This link of an indoor SCARA robot joins the elbow to a tool shaft 600 mm away, carries three motors and takes a 500 N upward push at the shaft; 200 are made a year. From elbow axis and underside, these enter from below: a 124 mm reducer case, 15 mm deep, with sixteen M6 on 135 mm; a stop post of 25 mm at 184 mm; two 28 mm guide bushings at 537 mm, 40 mm off centre, each with a 48 mm flange let in 6 mm and four M4 on 38 mm; and a shaft housing with a 72 mm spigot and six M5 on 83 mm at 600 mm. From above come the elbow motor's adapter (60 mm pilot, four M6 on 88 mm, seat 36 mm up) and three units on M6 screws 88 mm apart across and 100, 52 and 40 mm along: lift motor at 255 mm (seat 40 mm up), roll motor at 412.7 mm (81.5 mm) and lift frame at 490 mm (74 mm, two 5 mm dowels), whose screw must run parallel to the shaft. Two sheet covers close the top: one round the shaft end, held by four M4 from the sides, and one over the elbow, on three M4 spacers and two feet with M3 screws. Two M4 earth screws and the reducer's M6 grease plug also go in from above.

All three motors come in from above, so I make the link an open tray. A closed box would be stiffer in twist, but the motors could not be lowered in.

A356 aluminium keeps the swinging mass down, and sand casting suits 200 a year with this many seats. The tray is 140 mm wide with a 12 mm floor and side walls that grow with their draft from 9.5 mm at the rim to 12 mm at the floor, swelling to 174 mm round the elbow. Near the elbow the push makes about 250 N m, or a little over 4 MPa in the tray section, so stiffness and casting set the walls.

The seats inside the tray are drafted bosses. Those of the lift motor, roll motor and lift frame merge into the side walls. One 8 mm rib ties the elbow to the stop post's boss, and another crosses the tray there. The floor is hollowed 5 mm under the lift motor and the screw. A 16 mm lip round the shaft end takes a cover.

The bushing bores are 0.2 mm large, so the bushings can settle on their rods. The underside is milled first, because the shaft housing is screwed up against it and takes its direction from it. The link then stands on that face while the housing's bore and the lift frame's seats and dowel holes are finished in one set-up. Seats parallel to the underside keep screw and shaft parallel; bore and dowels keep them 110 mm apart.

The part in CadQuery (millimetres):

```python
"""Outer arm."""

import math
import cadquery as cq

PITCH = {3: 0.5, 4: 0.7, 5: 0.8, 6: 1.0, 8: 1.25, 10: 1.5, 12: 1.75, 14: 2.0}
TAP_DRILL = {3: 2.5, 4: 3.3, 5: 4.2, 6: 5.0, 8: 6.8, 10: 8.5, 12: 10.2}
DRILL_POINT, REAM_STOCK = 140, 0.2
WIDE_FIT = 0.2
RELIEF = 0.5
LEAD_IN = 0.5
DRAFT, POCKET_DRAFT = 1.0, 1.5  # on the walls of the castings
SHEET = 1.5
SEAM = 0.2
OUTER_LINK = 600
GEARHEAD_NOSE = 19.5
REDUCER_CASE, REDUCER_CIRCLE = 124, 135
REDUCER_PLATE, REDUCER_DISC, REDUCER_BEARING_W = 28, 6.5, 12
REDUCER_LENGTH = REDUCER_PLATE + 2 * REDUCER_DISC + REDUCER_BEARING_W + 12
CASE_BOLTS = 16
GREASE_PLUG = 6
ELBOW_GREASE = (0, -58)
STOP_SEAT = 20
STOP_BOSS = (46, 37)
INNER_Z = 413
ELBOW_SEAT = 94
OUTER_Z, OUTER_H, OUTER_HALF, OUTER_BLEND = 557, 109, 70, 100
BARREL = ((0, 77), (32, 84.5), (65, 87), (87, 85.5), (OUTER_H, 81))  # height, radius
PARTING = BARREL[2][0]
OUTER_WALL, OUTER_FLOOR, NOSE_FLOOR, LIP_H, RIB_T, RIB_H = 9, 12, 17, 16, 8, 40
ELBOW_HUB_R, ELBOW_HUB_H, ELBOW_PAD, ELBOW_BORE = 75, 33, 36, 60
HOLLOW_R, HOLLOW_DEPTH = 24, 5  # in the floor, under the ends of ball screw and lift motor
ADAPTER_D = 106
ADAPTER_CIRCLE = 88
POST_X = -184
POST_D = 25
QUILL_X = -OUTER_LINK
ROD_OFFSET = 63
ROD_Y = 40
BUSH = (28, 37, 48, 6, 38)  # LMF16UU: body, length, flange, its thickness, bolt circle
BUSH_BOSS_R, BUSH_BOSS_H, BOSS_W, BOSS_Y, DECK_Z, LIFT_PAD_Z = 26, 28, 18, 44, 74, 40
HOUSING_SPIGOT = 72
HOUSING_CIRCLE = 83
SCREW_OFFSET = 110
DECK_SCREWS = 40
DOWEL_D = 5
DOWEL_L = 16
DOWEL_Y = 52.5
BELT_PITCH = 5
ROLL_TEETH, ROLL_DRIVE_TEETH, ROLL_BELT, ROLL_BELT_W, ROLL_PULLEY_Z = 40, 28, 545, 32, 38
LIFT_TEETH = 28
LIFT_BELT = 610
BELT_PLAY = 2
MOTOR_PLATE_T = 10
ROLL_PLATE_SCREWS = 52
LIFT_PLATE_SCREWS = 100
COVER_END = -303
LIP_SCREWS = (-435, -313)
LIP_SCREW_Z = 117
ELBOW_COVER_HALF = 63
COVER_FOOT_X = -290
SPACERS = ((POST_X + 10, 50), (POST_X + 10, -50), (63, 0))
ELBOW_OUTPUT = INNER_Z + ELBOW_SEAT
ELBOW_RECESS = ELBOW_OUTPUT + REDUCER_LENGTH + 1 - OUTER_Z
ROD_X, SCREW_X = QUILL_X + ROD_OFFSET, QUILL_X + SCREW_OFFSET
MODULE = BELT_PITCH / math.pi
ROLL_SPAN = (ROLL_BELT - BELT_PITCH * (ROLL_TEETH + ROLL_DRIVE_TEETH) / 2) / 2
ROLL_MOTOR_X = QUILL_X + round(ROLL_SPAN - (MODULE * (ROLL_TEETH - ROLL_DRIVE_TEETH)) ** 2 / 8 / ROLL_SPAN, 1)
LIFT_MOTOR_X = SCREW_X + (LIFT_BELT - BELT_PITCH * LIFT_TEETH) / 2
ROLL_PULLEY_W = ROLL_BELT_W + BELT_PLAY
ROLL_PAD_Z = ROLL_PULLEY_Z + ROLL_PULLEY_W + GEARHEAD_NOSE - MOTOR_PLATE_T
LIP_HALF, LEDGE_W = OUTER_HALF - SHEET - SEAM, OUTER_HALF - ELBOW_COVER_HALF


def polar(r, angle):
    return r * math.cos(math.radians(angle)), r * math.sin(math.radians(angle))


def ring(circle, count, start=0.0, x=0.0, y=0.0):
    return [(x + u, y + v) for u, v in (polar(circle / 2, start + 360 * k / count) for k in range(count))]


def corners(length, width, x=0.0, y=0.0):
    return [(x + i * length / 2, y + j * width / 2) for i, j in ((1, 1), (-1, 1), (-1, -1), (1, -1))]


def pair(x, y):
    return [(x, y), (x, -y)]


def on_top(points, z):
    """Places on a face that looks up."""
    return [cq.Location((x, y, z)) for x, y in points]


def below(points, z):
    """Places on a face that looks down."""
    return [cq.Location((x, y, z), (1, 0, 0), 180) for x, y in points]


def flanks(points, half):
    """Places (x, z) on both side faces."""
    return [cq.Location((x, side * half, z), (1, 0, 0), -90 * side) for side in (-1, 1) for x, z in points]


def turned(places, profile):
    """Equal round tools; each place lies on the face, with its z pointing out of the metal."""
    tool = cq.Workplane("XZ").polyline(profile).close().revolve(360, (0, 0, 0), (0, 1, 0)).val()
    return cq.Workplane("XY").newObject([tool.moved(place) for place in places])


def blind_hole(places, d, length, drill_d, depth):
    """A hole of diameter d, with the drilled hole and its point below it."""
    point = drill_d / 2 / math.tan(math.radians(DRILL_POINT / 2))
    return turned(places, [
        (0, 0.5), (d / 2, 0.5), (d / 2, -length),
        (drill_d / 2, -length), (drill_d / 2, -depth), (0, -depth - point),
    ])


def tapped(places, m, thread, through=False):
    if through:
        return turned(places, [(0, 0.5), (m / 2, 0.5), (m / 2, -thread), (0, -thread)])
    return blind_hole(places, m, thread, TAP_DRILL[m], thread + 3 * PITCH[m])


def reamed(places, d, length):
    return blind_hole(places, d, length, d - REAM_STOCK, length + 2)


def bore(d, z0, z1, at=((0, 0),), lead=0.0):
    """A bore from its mouth at z0 to its floor at z1."""
    depth = abs(z1 - z0)
    mouth = [(d / 2 + lead, 0), (d / 2, -lead)] if lead else [(d / 2, 0)]
    places = (on_top if z0 > z1 else below)(at, z0)
    return turned(places, [(0, 0), *mouth, (d / 2, -depth), (0, -depth)])


def keyhole(z, half, radius, blend):
    """The plan of the outer arm: a round nose, straight sides, and blends into a boss round the elbow."""
    cx, cy = -math.sqrt((radius + blend) ** 2 - (half + blend) ** 2), half + blend
    mx, my = (c * radius / (radius + blend) for c in (cx, cy))
    u, v = polar(blend, (math.degrees(math.atan2(-cy, -cx)) - 90) / 2)
    return (
        cq.Workplane("XY", origin=(0, 0, z))
        .moveTo(QUILL_X, -half)
        .threePointArc((QUILL_X - half, 0), (QUILL_X, half))
        .lineTo(cx, half)
        .threePointArc((cx + u, cy + v), (mx, my))
        .threePointArc((radius, 0), (mx, -my))
        .threePointArc((cx + u, -cy - v), (cx, -half))
        .close()
    )


def boss(x, y, width, z0, z1, reach=0.0):
    """A drafted boss that stands on z0; reach draws it out sideways, into the wall."""
    grow = 2 * (z1 - z0) * math.tan(math.radians(POCKET_DRAFT))
    foot = cq.Workplane("XY", origin=(x, y + math.copysign(reach / 2, y), z0))
    if reach:
        foot = foot.placeSketch(cq.Sketch().rect(width + grow, width + grow + reach).vertices().fillet(6))
    else:
        foot = foot.circle((width + grow) / 2)
    return foot.extrude(z1 - z0, taper=POCKET_DRAFT)


QUILL, RODS = ((QUILL_X, 0),), pair(ROD_X, ROD_Y)
CASE_SCREWS = ring(REDUCER_CIRCLE, CASE_BOLTS, 180 / CASE_BOLTS)
HOUSING_SCREWS = ring(HOUSING_CIRCLE, 6)
BUSH_SCREWS = [p for x, y in RODS for p in ring(BUSH[4], 4, 0, x, y)]
PADS = {name: (corners(length, 2 * BOSS_Y, x), z) for name, length, x, z in (
    ("lift base", DECK_SCREWS, SCREW_X, DECK_Z), ("roll motor", ROLL_PLATE_SCREWS, ROLL_MOTOR_X, ROLL_PAD_Z), ("lift motor", LIFT_PLATE_SCREWS, LIFT_MOTOR_X, LIFT_PAD_Z))}
DOWELS = corners(DECK_SCREWS, 2 * DOWEL_Y)[::2]
COVER_FEET = pair(COVER_FOOT_X, ELBOW_COVER_HALF + LEDGE_W / 2)
EARTH_BOSSES = [(POST_X + 50, 0), (POST_X + 85, 0)]
OUTER_HOLES = {
    "reducer": tapped(below(CASE_SCREWS, 0), 6, 12),
    "housing": tapped(below([(QUILL_X + x, y) for x, y in HOUSING_SCREWS], 0), 5, 12),
    "bushings": tapped(below(BUSH_SCREWS, BUSH[3]), 4, 12),
    "post": tapped(below([(POST_X, 0)], STOP_SEAT), 10, STOP_BOSS[1] - STOP_SEAT, True),
    "grease": tapped(below([ELBOW_GREASE], ELBOW_RECESS), GREASE_PLUG, ELBOW_HUB_H - ELBOW_RECESS, True),
    "adapter": tapped(on_top(ring(ADAPTER_CIRCLE, 4, 22.5), ELBOW_PAD), 6, 12),
    **{name: tapped(on_top(*pad), 6, 15) for name, pad in PADS.items()},
    "dowels": reamed(on_top([(SCREW_X + x, y) for x, y in DOWELS], DECK_Z), DOWEL_D, DOWEL_L / 2 + RELIEF),
    "cover feet": tapped(on_top(COVER_FEET, OUTER_H), 3, 8),
    "earth": tapped(on_top(EARTH_BOSSES, LIFT_PAD_Z), 4, 9),
    "spacers": tapped(on_top(SPACERS, OUTER_H), 4, 9),
    "cover": tapped(flanks([(x, LIP_SCREW_Z) for x in LIP_SCREWS], LIP_HALF), 4, OUTER_WALL, True),
}


def outer_body():
    lean = math.tan(math.radians(DRAFT))
    lower, upper = (
        cq.Solid.makeLoft([
            keyhole(z, OUTER_HALF + lean * (OUTER_H - PARTING - abs(z - PARTING)), r, OUTER_BLEND).val()
            for z, r in levels
        ])
        for levels in (BARREL[:3], BARREL[2:])
    )
    return cq.Workplane(obj=lower).union(cq.Workplane(obj=upper))


def outer_lip():
    return (
        cq.Workplane("XY", origin=(0, 0, OUTER_H))
        .moveTo(QUILL_X, LIP_HALF)
        .lineTo(COVER_END, LIP_HALF)
        .lineTo(COVER_END, -LIP_HALF)
        .lineTo(QUILL_X, -LIP_HALF)
        .threePointArc((QUILL_X - LIP_HALF, 0), (QUILL_X, LIP_HALF))
        .close()
        .extrude(LIP_H)
    )


def outer_room():
    """The open tray, less its bosses and ribs."""
    top, foot = OUTER_H + LIP_H + 1, OUTER_FLOOR - 1

    fittings = boss(QUILL_X, 0, 2 * (OUTER_HALF - OUTER_WALL), foot, NOSE_FLOOR + 3)
    for x, y in RODS:
        fittings = fittings.union(boss(x, y, 2 * BUSH_BOSS_R, foot, BUSH_BOSS_H))
    fittings = fittings.union(boss(0, 0, 2 * ELBOW_HUB_R, foot, ELBOW_HUB_H))
    fittings = fittings.union(boss(0, 0, ADAPTER_D, foot, ELBOW_PAD))
    for points, height in PADS.values():
        for x, y in points:
            fittings = fittings.union(boss(x, y, BOSS_W, foot, height, reach=12))
    for x, y in SPACERS[:2]:
        fittings = fittings.union(boss(x, y, 14, foot, OUTER_H, reach=8))
    fittings = fittings.union(boss(SPACERS[2][0] + 2, 0, 16, ELBOW_HUB_H - 1, OUTER_H))
    fittings = fittings.union(boss(POST_X, 0, STOP_BOSS[0], foot, STOP_BOSS[1]))
    for x, y in EARTH_BOSSES:
        fittings = fittings.union(boss(x, y, 14, foot, LIFT_PAD_Z))
    for length, width, x, height in ((RIB_T, 2 * (OUTER_HALF - 5), SPACERS[0][0], RIB_H), (-POST_X - 40, RIB_T, POST_X / 2 - 20, BUSH_BOSS_H - 2)):
        rib = (
            cq.Workplane("XY", origin=(x, 0, foot))
            .rect(length + 1.5, width + 1.5)
            .extrude(height - foot, taper=POCKET_DRAFT)
        )
        fittings = fittings.union(rib)

    room = (
        keyhole(top, OUTER_HALF - OUTER_WALL, BARREL[-1][1] - OUTER_WALL, OUTER_BLEND)
        .extrude(-(top - OUTER_FLOOR), taper=POCKET_DRAFT)
        .faces("<Z").edges().fillet(4)
    )
    for x in (SCREW_X, LIFT_MOTOR_X):
        hollow = cq.Solid.makeCone(HOLLOW_R - HOLLOW_DEPTH, HOLLOW_R, HOLLOW_DEPTH, cq.Vector(x, 0, OUTER_FLOOR - HOLLOW_DEPTH))
        room = room.union(cq.Workplane(obj=hollow))
    return room.cut(fittings)


arm = (
    outer_body()
    .union(outer_lip())
    .cut(outer_room())
    .cut(bore(REDUCER_CASE, 0, ELBOW_RECESS, lead=1))
    .cut(bore(ELBOW_BORE, ELBOW_PAD, 0, lead=LEAD_IN))
    .cut(bore(HOUSING_SPIGOT, 0, BUSH_BOSS_H, at=QUILL, lead=LEAD_IN))
    .cut(bore(BUSH[2] + 1, 0, BUSH[3], at=RODS))
    .cut(bore(BUSH[0] + WIDE_FIT, BUSH[3], BUSH_BOSS_H, at=RODS, lead=LEAD_IN))  # the bushings find their place on the rods before they are screwed tight
    .cut(bore(POST_D, 0, STOP_SEAT, at=[(POST_X, 0)], lead=LEAD_IN))
)
for holes in OUTER_HOLES.values():
    arm = arm.cut(holes)

result = arm
```
